- One of four hands by which a 130 g climbing toy hangs from a taut 2.6 mm cord and pulls itself along.
- Datum: the centre of a 4 mm hole in the limb, at the limb's inner face. The limb is 5 mm thick. Below the hole runs a slot 1.8 mm wide, 3.75 mm deep from the centre; from 4.0 mm in, it deepens to 4.3 mm.
- The cord bears 26 mm inboard of the datum and 24.2 mm above it.
- The limb's play lets the hand wander up to 3 mm sideways, and it must still catch the cord.
- An identical hand works the same cord from the other side. The two pass closely and mustn't lock together.
- A turning disc, 1.5 mm inboard of the limb, comes within 5.9 mm below the hole's centre.
- Load: the whole toy on one hand, 1.3 N. A child presses it in without tools.
- 400,000 a year.

A narrow hook would miss the cord when the limb wanders, so this one is a roof. Its finger runs 10 mm past the cord's line, over three times the play, and falls by 30°; the shank falls by 34°. Wherever the cord meets the underside, it slides up to a throat of 2 mm radius.

The top of the shank's side also slopes at 30°, parallel to the other hand's finger, so the two nest as they pass. If they graze, 15° bevels let them ride over each other.

It is moulded in ABS, parted in the middle of its thickness, with bays that leave a 1.6 mm web. The peg is the weak place: 1.3 N × 26 mm = 34 N·mm, or about 7 MPa on its core, well inside ABS. Crush ribs at its sides and top make it tight; the fourth, below, stands over the slot and grips nothing. A key in the slot stops it turning, and the key's 0.4 mm barb catches behind the ledge.

CAD program (FreeCAD, mm):

```python
"""Hook. X runs from the arm's inner face toward the cord, Y up from the peg. Shank and finger form a roof over the middle plane:
wherever the cord meets it, it slides up into the throat. The limb's play and spring, 3 mm at the throat, are a third of the finger's reach.
Each side of the roof lies parallel to the opposite hook's, so the two nest as they pass; should they graze, their bevels ride over each other."""

import FreeCAD as App
import Part
from FreeCAD import Vector
from math import cos, radians, sin, tan

HOLE = 4.0
BEAM_T = 5.0
DRAFT = 1.0
PLAY = 0.2
LEAD = 0.3
PEG_L = 4.4
CRUSH = 0.16
PIN_PLAY = 0.1  # of the peg's core in its hole, across
GAP = 1.5
CASE_Z = 16.0
DISC_Z, DISC_T = CASE_Z + GAP, 7.0
ARM_Z = DISC_Z + DISC_T + GAP
SHAFT = (0, 0)
HOOK_RISE, HOOK_T, HOOK_TIP_T, HOOK_WEB, HOOK_BACK, HOOK_KNEE = 24.2, 6.6, 3.6, 1.6, 6.0, 10.5
FINGER_REACH, FINGER_DROOP, SHANK_DROOP = 10.0, 30, 34  # the finger runs on past the middle plane; both sides fall away from the throat
ROOF_T, ROOF_SPAN, ROOF_BEVEL, THROAT_R = 2.6, 13.0, 15, 2.0
KEY_W, KEY_T, KEY_R, KEY_L, KEY_BARB = 1.6, 0.9, 3.7, 4.1, 0.4  # the hook's key, which is also its catch


def polar(origin, radius, angle):
    return origin[0] + radius * cos(radians(angle)), origin[1] + radius * sin(radians(angle))


def outline(corners, z, inset=0.0):
    """A wire through corners (x, y), or (x, y, radius) where they are rounded, counterclockwise and drawn in by inset."""
    runs = []
    for before, corner, after in zip(corners[-1:] + corners[:-1], corners, corners[1:] + corners[:1]):
        p = Vector(corner[0], corner[1], z)
        u = (p - Vector(before[0], before[1], z)).normalize()
        v = (Vector(after[0], after[1], z) - p).normalize()
        a, b = Vector(-u.y, u.x, 0), Vector(-v.y, v.x, 0)  # inward normals of the two sides
        inward = (a + b) * (1 / (1 + a.dot(b)))
        if len(corner) == 2:
            runs.append([p + inward * inset])
            continue
        radius = corner[2] if u.cross(v).z > 0 else -corner[2]  # negative in a hollow corner
        centre = p + inward * radius
        runs.append([centre - n * (radius - inset) for n in (a, (a + b).normalize(), b)])
    edges = []
    for run, following in zip(runs, runs[1:] + runs[:1]):
        if len(run) == 3:
            edges.append(Part.Arc(*run).toShape())
        edges.append(Part.LineSegment(run[-1], following[0]).toShape())
    return Part.Wire(edges)


def prism(corners, z0, z1, taper=DRAFT):
    """The outline drawn from z0 to z1, narrowing on its way."""
    if not taper:
        return Part.Face(outline(corners, z0)).extrude(Vector(0, 0, z1 - z0))
    inset = abs(z1 - z0) * tan(radians(taper))
    return Part.makeLoft([outline(corners, z0), outline(corners, z1, inset)], True, True)


def slab(corners, z0, z1):
    """A body that is drafted both ways from its parting plane."""
    parting = (z0 + z1) / 2
    return prism(corners, parting, z0).fuse(prism(corners, parting, z1)).removeSplitter()


def turning(profile):
    """A round feature from its half section, (radius, length along Z)."""
    points = [Vector(r, 0, z) for r, z in profile]
    return Part.Face(Part.makePolygon(points + points[:1])).revolve(Vector(0, 0, 0), Vector(0, 0, 1), 360)


def ribbed_peg(hole=HOLE, length=PEG_L, sunk=0.0):
    """A peg that a hand presses in with some 35 N where all four ribs bear: its eight-sided core is clear of the hole even at the moulding's limits, and only the ribs crush"""
    crest, core = (hole + CRUSH) / 2, (hole - PIN_PLAY) / 2
    ribbed = prism([polar(SHAFT, core, 22.5 + 45 * k) for k in range(8)], -sunk, length, 0)
    ribbed = ribbed.fuse(prism([polar(SHAFT, crest, 90 * k) for k in range(4)], -sunk, length, 0)).removeSplitter()
    return ribbed.common(turning([(0, -sunk), (crest + 0.1, -sunk), (crest + 0.1, length - 3 * LEAD), (0.9 * core - LEAD / 2, length), (0, length)]))


flat, steep, ridge = tan(radians(FINGER_DROOP)), tan(radians(SHANK_DROOP)), HOOK_RISE + 0.4  # the slopes would meet above the rounded throat
under = lambda x: (x, ridge - (ARM_Z - x) * (steep if x < ARM_Z else -flat))
over = lambda x: (x, ridge + ROOF_T - (ARM_Z - x) * (flat if x < ARM_Z else -steep))
root, tip = ARM_Z - ROOF_SPAN, ARM_Z + FINGER_REACH
shank = [(0, -4.3), (5.5, -4.3, 1), (5.5, 3, 2), (*under(HOOK_KNEE), 3), under(root), over(root), (*over(HOOK_BACK), 2), (0, 4.5)]
roof = [under(root - 1.2), (*under(ARM_Z), THROAT_R), under(tip), over(tip), (*over(ARM_Z), THROAT_R), over(root - 1.2)]
wedge = [Vector(-1, y, way * t / 2) for way in (1, -1) for y, t in [(-5, HOOK_T), (4, HOOK_T), (HOOK_RISE, HOOK_TIP_T)][::way]]
bays = [[(1.5, 4.6), (4.9, 4.2), (6.2, 7.6), (3.9, 9)], [(4.5, 10.1), (6.7, 8.7), (9.6, 15), (9.3, 16.2), (6.9, 14.8)]]

part = slab(shank, -HOOK_T / 2, HOOK_T / 2)
part = part.common(Part.Face(Part.makePolygon(wedge + wedge[:1])).extrude(Vector(tip + 2, 0, 0)))
for way in (-1, 1):
    part = part.fuse(prism(roof, 0, way * HOOK_TIP_T / 2, ROOF_BEVEL))
    for bay in bays:
        part = part.cut(prism(bay, way * HOOK_T / 2, way * HOOK_WEB / 2))
    radius = (HOLE + 0.1) / 2
    part = part.fuse(Part.makeCone(radius, radius - 4.2 * tan(radians(DRAFT)), 4.2, Vector(2.75, 0, way * HOOK_T / 2), Vector(0, 0, way)))
    part = part.cut(Part.makeCylinder(2.2 / 2, HOOK_T * 2 - 0.7, Vector(2.75, 0, way * 0.7), Vector(0, 0, way)))
peg = ribbed_peg(sunk=0.3)
peg.Placement = App.Placement(Vector(0, 0, 0), App.Rotation(Vector(0, 1, 0), -90))
part = part.fuse(peg)
key = prism([(0.3, KEY_T - KEY_R), (-BEAM_T, KEY_T - KEY_R), (-BEAM_T, 0.1 - KEY_R), (-KEY_L - PLAY, -KEY_R - KEY_BARB), (-KEY_L, -KEY_R - KEY_BARB),
             (-KEY_L, -KEY_R), (0.3, -KEY_R)], -KEY_W / 2, KEY_W / 2, 0)

result = part.fuse(key).removeSplitter()
Part.show(result)
```
